A rocker turns on a 6 mm rod and has to spring back up after a breaker has pressed it down. The moment on it should be at least 35 N mm when up and at most 100 N mm when down.

Positions from the rod's axis, and along it from a fixed plate:
- A steel floor lies 4 mm below the axis. Its rear edge is 6 mm in front of the axis, so it doesn't run under the rod.
- The rocker's lip reaches 31 mm forwards in its own plane. Its underside is 9.5 mm from the axis, measured square to the lip.
- The lip slopes up towards the front by 36° at rest and is pressed down through 38°.
- The lip starts 5.5 mm from the plate, and a moving blade passes at 13.5 mm.

No hole or hook is available on either part. Dry air, 1,500 a year.

With a rod to sit on and nothing to hook into, a torsion spring with two straight legs fits: one leg lies on the floor, the other presses up under the lip.

I coil it from 1 mm spring steel at 8 mm mean diameter. That leaves a 7 mm bore over the 6 mm rod, and room for the coil to tighten as it works. It has 5.25 turns at a pitch of 1.2 mm, so the legs stand 6.3 mm apart along the rod. The floor leg is next to the plate, the other is safely under the lip, and the coil ends well short of the blade.

The rate is about 1.2 N mm per degree. A preload of 35° gives 43 N mm, and 38° more gives about 90 N mm. Bending stress is then 32 × 90 / (π × 1³) ≈ 920 MPa, which suits spring wire. The legs are 14 mm long, so the lower one has 8 mm of floor to lie on. Zinc flake protects the wire.

Fitted with the rocker up, the spring has 56° between the legs. Coiled to that shape it would have no preload and give 0 instead of 43 N mm when up. So I coil it with 91° between the legs when free, which is 35° more, and the program draws this free shape. The upper leg then stands upright, so the fitter presses it forwards, with about 3 N at its tip, and holds it under the lip until the rod is in.

The part in FreeCAD (millimetres):

```python
"""Rocker spring, drawn in its free shape, as it is coiled.

The spring's own axis is z, from 1 mm off the plate and 0.5 mm above the rod's axis; x points down and -y forwards.
The sums before the coil take x along the rod and z up.
"""

from math import asin, atan2, copysign, cos, degrees, hypot, radians, sin
import FreeCAD as App
import Part
from FreeCAD import Vector

SHEET = 2.5
TRAY_Z = 28
ROD_Y, SHAFT_H = 300, 6.5
TILT = 36
WEB_H = 12
BASE_X = -92.5
RISER_X = 103.5
TORSION_WIRE = 1
TORSION_R = 4
TORSION_PITCH = 1.2
TORSION_TURNS = 5
TORSION_LEG = 14
TORSION_PRELOAD = 35  # degrees that the legs close when fitted with the rocker up
Z = Vector(0, 0, 1)


def swung(point, angle):
    """A point (y, z) turned about the x axis."""
    c, s = cos(radians(angle)), sin(radians(angle))
    return point[0] * c - point[1] * s, point[0] * s + point[1] * c


def meets(start, end, point):
    """The angle that an edge turns about the origin until it meets a point."""
    slope = degrees(atan2(end[1] - start[1], end[0] - start[0]))
    (_, height), (y, z) = swung(start, -slope), swung(point, -slope)
    return degrees(asin(z / hypot(y, z)) - asin(height / hypot(y, z))) * copysign(1, y)


ROD_AT = Vector(0, ROD_Y, TRAY_Z + SHAFT_H)
TORSION_AT = Vector(BASE_X + RISER_X + SHEET + TORSION_WIRE, ROD_Y, TRAY_Z + SHEET + TORSION_WIRE / 2 + TORSION_R)
LIP_OVER_COIL = WEB_H - SHEET - TORSION_WIRE / 2 - (TORSION_AT - ROD_AT).z * cos(radians(TILT))
LEG_RISE = TILT + meets((0, LIP_OVER_COIL), (1, LIP_OVER_COIL), (-TORSION_LEG, TORSION_R))
TORSION_WRAP = 360 * TORSION_TURNS + 180 - (LEG_RISE + TORSION_PRELOAD)  # LEG_RISE is the fitted angle between the legs
TORSION_L = TORSION_PITCH * TORSION_WRAP / 360

coil = Part.makeHelix(TORSION_PITCH, TORSION_L, TORSION_R)
edge = coil.Edges[0]
ends = [edge.valueAt(u) for u in (edge.FirstParameter, edge.LastParameter)]
starts = [(at, Z.cross(at) * way) for at, way in zip(ends, (-1, 1))]

profile = Part.Wire(Part.makeCircle(TORSION_WIRE / 2, *starts[0]))
spring = Part.Wire(coil.Edges).makePipeShell([profile], True, True)
legs = [Part.makeCylinder(TORSION_WIRE / 2, TORSION_LEG, at, way) for at, way in starts]

result = spring.multiFuse(legs).removeSplitter()
Part.show(result)
```
